- Outer long member of a trolley's deck frame, one on each side.
- Datum: the frame's front outer corner, at the underside of the deck sheet.
- The frame is 960 long. An end rail of the section chosen here meets this one at each corner, flush outside.
- The deck sheet lies on top and is fixed along the rail.
- Leg posts stand under it, centred 17.5, 92.5, 867.5 and 942.5 from the datum.
- Load: 1,100 N spread along the rail, a quarter of the trolley's goods.
- Hands and crates brush past; no open ends or sharp edges.
- Depth available below the deck: 60.
- Indoor, 400 a year.

Between the inner leg posts the rail spans 775 mm. With 1,100 N spread over it, the moment is 1,100 × 775 / 8 = 107 N m.

A 35 mm square tube with 2 mm wall has a section modulus of 2,580 mm³, so it sees 41 MPa and sags about 0.7 mm. S235 is ample and welds easily, and the flat top suits the deck sheet.

Both ends are sawn at 45°: 960 mm on the outer face, 890 mm on the inner. The mitres meet the end rails flush and close the tubes without caps. The tube's 4 mm corner radius is kind to hands along the rail, but not at its ends: where two mitres meet, they alone would make the frame's outer corner a square upright edge, 27 mm high. So the weld there is ground to a radius of 2 mm, which still leaves 2 mm of steel across the corner, and blended by hand into the tube's own rounding above and below. The model shows the rail after grinding, 958.8 mm over its tips, but not the blending: a short edge, 2 mm high, is left there above and below the radius. The rail is still sawn to 960. The end rail's half of each corner is ground in the same pass, and its designer is asked to draw the same 2 mm.

Nothing is drilled. Saw, weld in a fixture, round the outer corners, and coat with the trolley.

The part in build123d (millimetres):

```python
"""Side rail."""

import math
from functools import cache
from build123d import *

SKIN = 2
TUBE, TUBE_WALL, TUBE_R = 35, 2, 4
CART_W = 930
CART_LENGTH = 960
CART_Y = 200
CART_DECK = 410
CART_BACK = 790
CART_FRAME_Z = CART_DECK - SKIN - TUBE / 2
CART_UNDER = CART_FRAME_Z - TUBE / 2
LEG, FOOT_T, TIE = 110, 10, 20
CART_CASTOR_H = 190
INNER_RAIL_X, CROSS_RAIL_Y = CART_W / 2 - LEG + TUBE / 2, (520, 730, 935)
BACK_W = CART_W - 4 * SKIN
CATCH_POST_X = 92


def rounded(points, radii):
    """A polygon with a radius at each corner; 0 leaves it sharp."""
    with BuildSketch() as sketch:
        Polygon(*points, align=None)
        for point, radius in zip(points, radii):
            if radius:
                fillet(sketch.vertices().sort_by_distance(point)[0], radius)
    return sketch.sketch


def square_tube(length, mitres=(0, 0), size=TUBE):
    """Along x about its middle; length is that of its -y face, toward which a mitre of 45 runs out."""
    ends = [size * math.tan(math.radians(m)) for m in mitres]
    with BuildPart() as part:
        with BuildSketch(Plane.YZ):
            RectangleRounded(size, size, TUBE_R)
            RectangleRounded(size - 2 * TUBE_WALL, size - 2 * TUBE_WALL, TUBE_R - TUBE_WALL, mode=Mode.SUBTRACT)
        extrude(amount=length / 2, both=True)
        for s, back in zip((-1, 1), ends):
            if back:
                extrude(rounded([(s * (length / 2 + 1), -size / 2 - 1), (s * (length / 2 + 1), size / 2 + 1), (s * (length / 2 - back - 1), size / 2 + 1)], ()),
                        amount=size, both=True, mode=Mode.SUBTRACT)
    return part.part


POST_Z = CART_CASTOR_H + FOOT_T
TUBES = {  # length, mitres, size
    "End rail": (CART_W, (45, 45), TUBE),
    "Side rail": (CART_LENGTH, (45, 45), TUBE),
    "Inner rail": (CART_LENGTH - 2 * TUBE, (0, 0), TUBE),
    "Cross rail": (2 * INNER_RAIL_X - TUBE, (0, 0), TUBE),
    "Catch bearer": (CROSS_RAIL_Y[0] - CART_Y - 1.5 * TUBE, (0, 0), TUBE),
    "Rail bearer": (INNER_RAIL_X - CATCH_POST_X - TUBE, (0, 0), TUBE),
    "Leg post": (CART_UNDER - POST_Z, (0, 0), TUBE),
    "Leg tie": (LEG - 2 * TUBE, (0, 0), TIE),
    "Upright": (CART_BACK - CART_DECK, (0, 45), TUBE),
    "Top rail": (BACK_W, (45, 45), TUBE),
    "Low rail": (BACK_W - 2 * TUBE, (0, 0), TUBE),
}


CORNER_R = 2  # the frame's outer corners, ground once the end rails are welded on


@cache
def make_side_rail():
    """As it is after grinding, without the blending by hand; it is sawn to its full length."""
    x, y = TUBES["Side rail"][0] / 2 + 0.01, TUBE / 2 + 0.01  # just clear of the tube's faces, so that only the corners are cut
    with BuildPart() as part:
        add(square_tube(*TUBES["Side rail"]))
        extrude(rounded([(-x, -y), (x, -y), (x, y), (-x, y)], [CORNER_R, CORNER_R, 0, 0]), amount=TUBE, both=True, mode=Mode.INTERSECT)
    return part.part


result = make_side_rail()
```
